We need the piece that holds one front castor of a small indoor transport robot, and a radio antenna beside it. 500 a year.

Datum: the castor's swivel axis, at the top face of its plate. x runs outboard, y toward the robot's near end, z up.
- Castor plate: 67 x 77 mm, four M6 screws from below at x ±25.75, y ±30.75. The wheel sweeps a radius of 68 mm below it, and its axle trails the swivel axis by 30 mm.
- Upright frame wall: face at x = -72, with M6 threads at y = -26 and 28, z = 22.
- Base plate: top at z = -66, ending at y = -75, with M6 threads at x = -26 and 24, y = -94.
- Antenna: upright, on an M6 stud at x = 24, y = -56, with its nut below.

The cover leaves room to x = 45 and y = 47, with that corner rounded by at least 12 mm. The castor pushes up with as much as 700 N when it hits a floor edge. Dry hall, some dust.

The castor hangs in a corner between a wall and a base 66 mm lower, so one bent sheet can reach both. I laser-cut and fold it from 4 mm S355, then zinc-plate it.

One flange goes up the wall. On the other side a leg drops to the base and turns into a foot, just outside the wheel's sweep: its face is at y = -75, against 68 mm. The sheet's corner between the two bends is cut off, so they don't meet.

The knock has its longest lever when the wheel trails outboard: 70 mm from the upright sheet's middle to the swivel axis, and 30 more to the axle. If the wall flange alone took it, its 86 mm wide bend would see 700 x 100 / (86 x 4²/6) = 305 MPa, against 355. In 3 mm that would be 543 MPa, which yields, and soft aluminium sheet would yield even at 4 mm.

The castor's holes take M6 clinch nuts, since nobody can hold a nut up there. Wall, foot and antenna have 6.6 mm clearance holes. The free outer corner is rounded to 15 mm for the cover.

The part in CadQuery (millimetres):

```python
"""Antenna seat."""

import math

import cadquery as cq

CLEAR = {3: 3.4, 4: 4.5, 5: 5.5, 6: 6.6}  # clearance holes
CLINCH = {4: (5.4, 7.9, 2), 5: (6.4, 8.7, 2), 6: (8.7, 11, 4)}  # self-clinching nuts: hole, body, height
BASE_Z = 18
BASE_T = 16
BASE_TOP = BASE_Z + BASE_T
EAR_Y = 153
WEB_X = 93
BULKHEAD_T = 3
CASTOR_X, CASTOR_Y = 168, 228
CASTOR_H = 100
CASTOR_HOLES = (51.5, 61.5)
SEAT_T, SEAT_X, SEAT_Y, SEAT_LEG_X, SEAT_FLANGE_Y, SEAT_FOOT_Y = 4, 210, 272, 124, 186, 123
SEAT_WEB_SCREWS = [(y, 122) for y in (202, 256)]
SEAT_FOOT_SCREWS = [(x, 134) for x in (142, 192)]
ANTENNA_AT = (192, 172)


def flange(at, out, up, width, t, leg, corner=3):
    """A bend of radius t and its leg. It leaves the sheet's edge at the point at, on the face toward which it bends."""
    out, up = cq.Vector(*out), cq.Vector(*up)
    s = math.sqrt(0.5)
    bent = (
        cq.Workplane(cq.Plane(origin=at, xDir=out, normal=out.cross(up)))
        .moveTo(0, 0)
        .threePointArc((t * s, t - t * s), (t, t))
        .lineTo(t, t + leg)
        .lineTo(2 * t, t + leg)
        .lineTo(2 * t, t)
        .threePointArc((2 * t * s, t - 2 * t * s), (0, -t))
        .close()
        .extrude(width / 2, both=True)
    )
    if corner:
        tip = bent.faces(cq.selectors.DirectionMinMaxSelector(up))
        bent = tip.edges(cq.selectors.ParallelDirSelector(out)).fillet(corner)
    return bent


t, drop = SEAT_T, CASTOR_H - BASE_TOP
x0, x1, x2 = (x - CASTOR_X for x in (WEB_X + BULKHEAD_T + 2 * t, SEAT_LEG_X, SEAT_X))
y0, y1, y2 = (y - CASTOR_Y for y in (EAR_Y + t, SEAT_FLANGE_Y, SEAT_Y))
legs = [flange((x0, (y1 + y2) / 2, t), (-1, 0, 0), (0, 0, 1), y2 - y1, t, 28),
        flange(((x1 + x2) / 2, y0, 0), (0, -1, 0), (0, 0, -1), x2 - x1, t, drop - 3 * t, corner=0),
        flange(((x1 + x2) / 2, y0 - 2 * t, 2 * t - drop), (0, 0, -1), (0, -1, 0), x2 - x1, t, EAR_Y - 2 * t - SEAT_FOOT_Y)]

seat = (
    cq.Workplane("XY")
    .polyline([(x1, y0), (x2, y0), (x2, y2), (x0, y2), (x0, y1)])
    .close()
    .extrude(t)
    .edges(cq.selectors.NearestToPointSelector((x2, y2, t / 2)))
    .fillet(15)
)
castor_holes = cq.Workplane("XY").rarray(*CASTOR_HOLES, 2, 2).circle(CLINCH[6][0] / 2).extrude(t)
antenna_hole = (
    cq.Workplane("XY")
    .center(ANTENNA_AT[0] - CASTOR_X, ANTENNA_AT[1] - CASTOR_Y)
    .circle(CLEAR[6] / 2)
    .extrude(t)
)
seat = seat.cut(castor_holes).cut(antenna_hole)

for leg in legs:
    seat = seat.union(leg)

web_screws = (
    cq.Workplane("YZ", origin=(x0 - 2 * t, 0, 0))
    .pushPoints([(y - CASTOR_Y, z - CASTOR_H) for y, z in SEAT_WEB_SCREWS])
    .circle(CLEAR[6] / 2)
    .extrude(t)
)
foot_screws = (
    cq.Workplane("XY", origin=(0, 0, -drop))
    .pushPoints([(x - CASTOR_X, y - CASTOR_Y) for x, y in SEAT_FOOT_SCREWS])
    .circle(CLEAR[6] / 2)
    .extrude(t)
)

result = seat.cut(web_screws).cut(foot_screws)
```
